This cover goes over sixteen heated culture stations and keeps splashes and fingers off their wiring. Datum: the base plate's top face at mid-width.
- The base is 356 mm wide; its top is level from y = -183 to 173.
- Tubes of 32 mm stand 4 x 4 at 80 mm, centred on y = -6, and end 120 mm up. At least 35 mm of each must stay free above the cover.
- Everything else on the stations stays below 74 mm and within y = ±160.
- Once the cover is on, silicone collars go over seven of the tubes, the front four among them. They stand on the cover with feet 66 mm across, and close the gaps round their tubes.
- M4 standoffs stick out at both sides, tips 368 mm apart, at y = ±135 and 12.5 mm below the datum.
- The stations give off 77 W.
- Hoses are tied down along the front and rear edges.
- It comes off without tools, straight up over the tubes.
- Yearly number: 40.

I fold it from one 1.5 mm DC01 blank to 372 x 326 mm and powder-coat it; flanges close the corners without welding. The deck lies 78 mm up, so its underside clears the stations by 2.5 mm and 42 mm of tube stands free. Holes of 37 mm leave 2.5 mm around each tube, so that the cover goes down over all sixteen at once.

Front and rear walls stand on the base. The side walls reach 20 mm lower, outside it, and have 4.6 mm notches with flared mouths, which drop over M4 thumb screws. Loosening four screws frees the cover. Its walls stand 0.5 mm outside the standoffs and spring in as the screws tighten.

Seven collars leave the gaps at nine tubes open, straight above the stations' boards, where a spill gets through to the wiring. So I ask the collars' designer for nine more of the same, 66 mm across the foot; the cover needs all sixteen. Front and rear walls have twenty slots of 54 x 3 mm each. Cool air comes in by their two lower rows, and warm air leaves by the two upper ones: 3200 mm² in place of the nine gaps' 2400 mm².

The hose ties go through 3.2 mm holes, five pairs along each edge, 20 mm apart and centred on x = 0, ±80 and ±160. Nine single holes at an even 45 mm put four under the front collars, at x = ±45 and ±135, and the end ones only 1.4 mm from the side bends, which pull them oval; 3 mm is the usual least. The pairs lie 6.4 mm clear of the collars and at least 4.4 mm from the bends, and a drip through them lands on the base plate, not on the wiring.

The part in CadQuery (millimetres):

```python
"""Shield. The origin lies on the deck's top face, 78 mm above the base plate's top face."""

import cadquery as cq

ROWS, PITCH, ARRAY_Y = 4, 80, -6
SLEEVES = [((i - (ROWS - 1) / 2) * PITCH, ARRAY_Y + (j - (ROWS - 1) / 2) * PITCH) for j in range(ROWS) for i in range(ROWS)]
SHEET = 1.5
CORNER_GAP = 0.6
SHIELD_W, SHIELD_D, SHIELD_H = 372, 326, 78
SHIELD_SKIRT, SKIRT_CORNER = 20, 3  # the side walls reach down past the base's top
SHIELD_SCREW_Y = (-135, 135)
NOTCH_W, NOTCH_FLARE = 4.6, 3  # open slots that drop over the thumb screws
TUBE_HOLE = 37
TIE_HOLE, TIE_SPAN, TIE_COUNT, TIE_Y = 3.2, 20, 5, 154  # pairs of holes, clear of the collars' feet
VENT_L, VENT_W, VENT_PITCH, VENT_RISE, VENT_COLUMNS, VENT_ROWS = 54, 3, 71, 15, 5, 4
PIN_DROP = 12.5


def folded(half, height, t, plane):
    """Section of a sheet folded down at both sides, with its top at the origin."""
    outer, inner = 2 * t, t
    return (
        cq.Workplane(plane)
        .moveTo(half, -height)
        .lineTo(half, -outer)
        .tangentArcPoint((-outer, outer))
        .lineTo(-half + outer, 0)
        .tangentArcPoint((-outer, -outer))
        .lineTo(-half, -height)
        .lineTo(-half + t, -height)
        .lineTo(-half + t, -outer)
        .tangentArcPoint((inner, inner))
        .lineTo(half - outer, -t)
        .tangentArcPoint((inner, -inner))
        .lineTo(half - t, -height)
        .close()
    )


def notch(u, v, length, flare):
    """A slot from (u, v) down to the sheet's edge, with a flared mouth."""
    half = NOTCH_W / 2
    return (
        cq.Workplane("YZ", origin=(0, u, v))
        .moveTo(-half, 0)
        .lineTo(-half, flare - length)
        .lineTo(-half - flare, -length)
        .lineTo(half + flare, -length)
        .lineTo(half, flare - length)
        .lineTo(half, 0)
        .threePointArc((0, half), (-half, 0))
        .close()
    )


x, y, turn = SHIELD_W / 2, SHIELD_D / 2, 2 * SHEET
side_h = SHIELD_H + SHIELD_SKIRT

shield = folded(y, SHIELD_H, SHEET, "YZ").extrude(x - turn, both=True)
shield = shield.union(folded(x, side_h, SHEET, "XZ").extrude(y - turn, both=True))

# front and rear walls close the corners, up to the bends' reliefs
shield = shield.union(
    cq.Workplane("XY", origin=(0, 0, -turn))
    .pushPoints([(0, s * (y - SHEET / 2)) for s in (-1, 1)])
    .rect(SHIELD_W, SHEET)
    .extrude(-(SHIELD_H - turn))
)
shield = shield.union(
    cq.Workplane("XY", origin=(0, 0, -turn))
    .pushPoints([(s * (x - SHEET / 2), 0) for s in (-1, 1)])
    .rect(SHEET, SHIELD_D - 2 * (SHEET + CORNER_GAP))
    .extrude(-(side_h - turn))
)
shield = shield.edges("|X and <Z").fillet(SKIRT_CORNER)

ties = [
    ((i - (TIE_COUNT - 1) / 2) * PITCH + s * TIE_SPAN / 2, v)
    for i in range(TIE_COUNT)
    for s in (-1, 1)
    for v in (-TIE_Y, TIE_Y)
]
shield = shield.cut(cq.Workplane("XY").pushPoints(SLEEVES).circle(TUBE_HOLE / 2).extrude(-SHEET))
shield = shield.cut(cq.Workplane("XY").pushPoints(ties).circle(TIE_HOLE / 2).extrude(-SHEET))

vents = (
    cq.Workplane("XZ", origin=(0, 0, -VENT_RISE * (VENT_ROWS + 1) / 2))
    .rarray(VENT_PITCH, VENT_RISE, VENT_COLUMNS, VENT_ROWS)
    .slot2D(VENT_L, VENT_W)
    .extrude(y, both=True)
)
shield = shield.cut(vents)  # through front and rear walls

for u in SHIELD_SCREW_Y:
    shield = shield.cut(notch(u, -SHIELD_H - PIN_DROP, SHIELD_SKIRT - PIN_DROP, NOTCH_FLARE).extrude(x, both=True))

result = shield
```
